Design the link between the fourth and fifth joints of a 20 kg robot arm. Distances run along the fourth joint's axis, from the elbow axis. At 107 mm the link slips 12 mm over a hub rim 112 mm across, held by twelve M4 screws and a 3 mm pin through its side; a 92 mm barrel reaches on inside it to 161.5 mm. At 649 mm, and 193 mm to one side on a parallel axis, it takes the next housing's spigot, 83.9 mm across and 16 mm long. Power and data wires run inside from end to end. A braked stop bends the link by up to 410 N m at its root. It is touched by people and works in dusty halls; 150 a year.

The ends are offset by 193 mm and wires must run inside, so the link is a curved hollow body. A welded tube would need two angled joints and machined end rings. Sand casting in A356-T6 makes the shape in one piece round one core, with pattern costs that 150 a year can bear.

The section shrinks from a 124 mm cuff to about 76 mm across and grows to 96 mm at the far end. Walls are 4.5 mm. Even with the full 410 N m at the slimmest section, bending is 410,000 / 17,100 = 24 MPa. The bend starts gently, so that the inside still clears the 92 mm barrel.

The core runs straight through both ends, which leaves 6.5 mm a side to cut in the seats and 2.5 mm in the throats behind them. The seats are bored: 112 mm at the root, 84 mm at the neck, where the small play holds adhesive. Countersunk holes take twelve M4 screws at the root and eight M5 at the neck, with a pin hole at each end to set the angle. A shallow milled seat at the root takes a band over the screws.

The part in CadQuery (millimetres):

```python
"""Forearm."""

import cadquery as cq

FOREARM = 734  # J3 to J5
FOREARM_SIDE = 193  # the forearm's neck beside J4
LEAD = 0.5  # lead-in chamfer
SLIP = 0.04  # play of a pilot
CLEAR = {4: 4.5, 5: 5.5}
SUNK_HEAD = 2.24  # ISO 10642: head over thread
CLOCK_PIN = 3
BAND_T = 1.5
RUN_GAP = 1  # between two links

SHELL = 124  # across the housing
SENSOR_D, SENSOR_T = 112, 12
RIM_SCREWS, RIM_M = 12, 4
RIM_ROW = (SENSOR_T - 1) / 2  # the radial screws, from the mouth
HALF_STEP = 15
SCALLOP_WIDTH = 7 + 1.5

STOCK = 2.5  # cast on faces that are machined
NECK_SEAT, SPIGOT_PIN = 84, 5  # a pin clocks each spigot
SPIGOT_LENGTH, SPIGOT_SCREWS, SPIGOT_M, SPIGOT_ROW = 16, 8, 5, 8

FOREARM_ROOT = 106 + RUN_GAP
FOREARM_TIP = FOREARM - 85
FOREARM_WALL, FOREARM_CUFF, NECK_D = 4.5, 18, 96
FOREARM_ROWS = [(0, 62, 62), (5, 57, 55), (19, 49, 47), (42, 44, 40), (65, 43, 38), (89, 43, 38), (112, 43, 38),
                (136, 43, 38), (159, 42, 38), (179, 40, 38), (190, 39, 38.5), (FOREARM_SIDE, 48, 48)]
ROOT_FACE = cq.Location((0, 0, FOREARM_ROOT), (1, 0, 0), 180)
TIP_FACE = cq.Location((FOREARM_SIDE, 0, FOREARM_TIP))
ROOT_THROAT, NECK_THROAT = SENSOR_D - 8, 76


def turn(angle):
    return cq.Location((0, 0, 0), (0, 0, 1), angle)


def radial(count, diameter, z, start=0):
    """Places round a cylinder, looking outward."""
    return [turn(start + 360 * k / count) * cq.Location((diameter / 2, 0, z), (0, 1, 0), 90) for k in range(count)]


def within(frame, places):
    return [frame * p for p in places]


def turned(profile):
    """The solid of a closed profile of (radius, z) round z."""
    return cq.Workplane("XZ").polyline(profile).close().revolve(360, (0, 0, 0), (0, 1, 0)).val()


def countersunk(places, m, depth):
    r, sink = CLEAR[m] / 2, round(SUNK_HEAD * m, 2) / 2
    tool = turned([(0, -depth), (r, -depth), (r, r - sink), (sink + 0.5, 0.5), (0, 0.5)])
    return cq.Compound.makeCompound([tool.moved(p) for p in places])


def reamed(place, d, depth):
    return cq.Workplane("XY", origin=(0, 0, -depth)).circle(d / 2).extrude(depth + 0.5).val().moved(place)


def bored(bore, depth, throat, land):
    """What the mill takes out of a mouth whose face lies on z = 0."""
    r, throat, floor = bore / 2, throat / 2, -depth
    return turned([(0, 0), (r + LEAD, 0), (r, -LEAD), (r, floor), (throat + LEAD, floor), (throat, floor - LEAD),
                   (throat, floor - land - 3), (0, floor - land - 3)])


def forearm_loft(wall=0):
    first, last = FOREARM_ROOT + FOREARM_CUFF, FOREARM_TIP - FOREARM_CUFF
    rows = [(x, a - wall * a / b, b - wall) for x, a, b in FOREARM_ROWS]
    if wall > 0:  # the walls thicken toward the two throats
        for k, throat in ((0, ROOT_THROAT), (-1, NECK_THROAT)):
            rows[k] = (rows[k][0], throat / 2 - STOCK, throat / 2 - STOCK)
    sections = []
    for k, (x, a, b) in enumerate(rows):
        plane = cq.Workplane("XY", origin=(x, 0, first + (last - first) * k / (len(rows) - 1)))
        sections.append((plane.ellipse(a, b) if a > b else plane.circle(a)).val())
    return cq.Workplane(obj=cq.Solid.makeLoft(sections))


root_cuff = cq.Workplane("XY", origin=(0, 0, FOREARM_ROOT)).circle(SHELL / 2).extrude(FOREARM_CUFF)
neck_cuff = (
    cq.Workplane("XY", origin=(FOREARM_SIDE, 0, FOREARM_TIP - FOREARM_CUFF))
    .circle(NECK_D / 2)
    .extrude(FOREARM_CUFF)
)

forearm = (
    forearm_loft()
    .union(root_cuff)
    .union(neck_cuff)
    .cut(forearm_loft(FOREARM_WALL))
    .cut(cq.Workplane(obj=bored(SENSOR_D, SENSOR_T, ROOT_THROAT, 5).moved(ROOT_FACE)))
    .cut(cq.Workplane(obj=bored(NECK_SEAT, SPIGOT_LENGTH + 1, NECK_THROAT, 2).moved(TIP_FACE)))
)

seat = SHELL - 2 * BAND_T
band_seat = (
    cq.Workplane("XY", origin=(0, 0, FOREARM_ROOT))
    .circle(SHELL / 2 + 5)
    .circle(seat / 2)
    .extrude(SENSOR_T - 1)
)
forearm = forearm.cut(band_seat)

# The holes under the band of a socket: its screws, and a pin that clocks it against the flank of one scallop
wall = (seat - SENSOR_D) / 2 + 1
pin = ROOT_FACE * turn(HALF_STEP) * cq.Location(
    (seat / 2, (SCALLOP_WIDTH - CLOCK_PIN - SLIP) / 2, -RIM_ROW), (0, 1, 0), 90
)
forearm = forearm.cut(
    cq.Workplane(obj=countersunk(within(ROOT_FACE, radial(RIM_SCREWS, seat, -RIM_ROW)), RIM_M, wall))
).cut(cq.Workplane(obj=reamed(pin, CLOCK_PIN, wall)))

# The hole of a spigot's pin, between two of its screws
neck = TIP_FACE * cq.Location((0, 0, 0), (1, 0, 0), 180)
neck_wall = (NECK_D - NECK_SEAT) / 2
spigot_pin = neck * radial(1, NECK_D, SPIGOT_ROW)[0]
spigot_places = within(neck, radial(SPIGOT_SCREWS, NECK_D, SPIGOT_ROW, 180 / SPIGOT_SCREWS))
forearm = forearm.cut(cq.Workplane(obj=reamed(spigot_pin, SPIGOT_PIN, neck_wall + 1))).cut(
    cq.Workplane(obj=countersunk(spigot_places, SPIGOT_M, neck_wall + 1))
)

result = forearm
```
